- Joins a lander model's leg to its foot, so that the foot lies flat while the leg tilts up to 12° any way.
- Datum: the centre of the swivel, 10.5 mm above the ground.
- The foot has a round cup, 8.1 mm in diameter, with its floor 4 mm below the datum. A lip with a 7 mm opening closes over it, from 2.1 to 4 mm above the datum.
- The leg's nylon knuckle begins 6 mm above the datum. It has a blind hole, 4.2 mm in diameter and 5 mm deep.
- Load: 35 N down, and as much sideways when the foot is dragged.
- Hand-moved, indoors, no lubrication. Twelve a year.

A tilt in every direction asks for a ball. The cup and the lip's opening set it at 8 mm: it turns with 0.1 mm of play, and it can't pass the 7 mm opening.

The neck is 4 mm thick. At 12° its side reaches 2.9 mm from the centre line at the top of the lip, where the opening's radius is 3.5 mm, so it doesn't touch. It ends 11 mm above the ball's centre, which fills the knuckle's 5 mm hole, and a 0.4 mm chamfer leads it in for gluing.

With 35 N sideways at the ball, 6 mm below the knuckle, the neck sees 210 N mm / 6.3 mm³ = 33 MPa. Brass carries that easily and turns to a smooth ball. Neck and upper half are turned first, then the lower half. Nickel plating, 5 µm, gives the dry joint a hard skin.

CAD program (CadQuery, mm):

```python
"""Ball stud."""

from math import sqrt
import cadquery as cq

LEAD = 0.4
BALL_D = 8
NECK_D = 4
NECK_L = 11

result = (
    cq.Workplane("XZ")
    .moveTo(0, -BALL_D / 2)
    .threePointArc((BALL_D / 2, 0), (NECK_D / 2, sqrt(12)))
    .lineTo(NECK_D / 2, NECK_L - LEAD)
    .lineTo(NECK_D / 2 - LEAD, NECK_L)
    .lineTo(0, NECK_L)
    .close()
    .revolve(360, (0, 0, 0), (0, 1, 0))
)
```
